This axle carries one drive wheel of a 45 kg indoor robot and takes its torque from a gearhead, which must bear no wheel load.

Positions along the axis, from the gearhead's seat:
- gearhead shaft: 12 mm, reaching 16.5 mm, with a 4 mm key from 3.5 to 15 mm that stands 1.5 mm proud
- gearhead's pilot round that shaft: 32 mm across, reaching 2 mm; the axle must not touch it
- two 6002 bearings (bore 15 mm) from 19 to 37 mm; the inner rings need a shoulder on the gearhead's side
- a loose spacer from 37 to 41 mm
- wheel hub from 41 to 60 mm: bore 15 H7, keyway for a 5 x 5 x 14 key, clamped by an M6 screw and washer on its outer face
- bore round the shoulder: 27 mm

Loads: 8 N m peak torque; at the tyre, whose middle is at 43 mm and radius 62.5 mm, 370 N upward and 100 N sideways. Make 200 a year.

The axle is a socket at one end and a wheel seat at the other, with the bearings between. I turn it from C45 bar.

The socket sits in a 20 mm collar from 3 to 19 mm, which is also the bearings' shoulder. Its 12 mm bore stops at 18 mm and its keyway at 15.3 mm, so neither cuts into the journal. Against solid steel a slotting tool could not run out, so the keyway ends in a 4.5 mm hole through the collar's wall, centred on it at 15 mm and drilled before the keyway is cut. The hole leaves 1.75 mm of steel to the bearings' shoulder. The key still bears on 10.5 of its 11.5 mm, with 8000 / 6 / (10.5 x 1.5) = 85 MPa at peak torque, which C45 stands. The journal is 15.01 mm for a light press in the bearings. Beyond them the diameter drops to 14.97 mm, so that the hub slides on.

Bending is greatest at the outer bearing's middle: 370 x 10.5 + 100 x 62.5 = 10,100 N mm, or 31 MPa on a solid 15 mm section. C45 bears that easily.

The end stands at 59.5 mm, 0.5 mm inside the hub's face, so the washer clamps the hub and not the axle. The M6 thread is 11 mm deep and passes under the 3 mm keyseat with 1.5 mm of steel between them. That is the thinnest place.

The part in CadQuery (millimetres):

```python
"""Axle."""

import cadquery as cq

BOSS_L = 39
AXLE_D = 15
BEARING_AT = (19, 28)
COLLAR_D, COLLAR_Z, AXLE_END, AXLE_THREAD = 20, 3, 59.5, 11
KEY, KEY_Z, KEY_DEPTH, KEYSEAT_W = (5, 14), 50.5, 3, 4.98  # DIN 6885 key in a P9 seat
GEAR_SHAFT = 12
GEAR_KEY = 4

JOURNAL = AXLE_D + 0.01  # k5 in the bearings
AXLE_PROFILE = [
    (AXLE_D - 1.03, AXLE_END),
    (AXLE_D - 0.03, AXLE_END - 0.5),
    (AXLE_D - 0.03, BOSS_L),
    (JOURNAL, BOSS_L - 1),
    (JOURNAL, BEARING_AT[0]),
    (COLLAR_D, BEARING_AT[0]),
    (COLLAR_D, COLLAR_Z),
]
GEAR_BORE_Z = 18
GEAR_KEYWAY_Z = 15.3
GEAR_KEYWAY = GEAR_SHAFT / 2 + 1.8
RELIEF_D, RELIEF_Z = 4.5, 15  # drilled first, so that the keyway's slotting tool runs out in it


def make_turned(profile):
    """A solid turned piece, from (diameter, z) corners."""
    corners = [(0, profile[0][1]), *[(d / 2, z) for d, z in profile], (0, profile[-1][1])]
    return cq.Workplane("XZ").polyline(corners).close().revolve(360, (0, 0, 0), (0, 1, 0))


gear_bore = (
    cq.Workplane("XY", origin=(0, 0, COLLAR_Z))
    .circle(GEAR_SHAFT / 2)
    .extrude(GEAR_BORE_Z - COLLAR_Z)
)
gear_keyway = cq.Workplane("XY", origin=(0, 0, COLLAR_Z)).box(
    GEAR_KEYWAY, GEAR_KEY, GEAR_KEYWAY_Z - COLLAR_Z, centered=(False, True, False)
)
relief = cq.Workplane("YZ", origin=(0, 0, RELIEF_Z)).circle(RELIEF_D / 2).extrude(COLLAR_D)
end_hole = cq.Workplane("XY", origin=(0, 0, AXLE_END)).circle(6 / 2).extrude(-AXLE_THREAD)
keyseat = (
    cq.Workplane("YZ", origin=(AXLE_D / 2 - KEY_DEPTH, 0, KEY_Z))
    .slot2D(KEY[1], KEYSEAT_W, 90)
    .extrude(5)
)

axle = (
    make_turned(AXLE_PROFILE)
    .cut(gear_bore)
    .cut(gear_keyway)
    .cut(relief)
    .cut(end_hole)
    .cut(keyseat)
)

result = axle
```
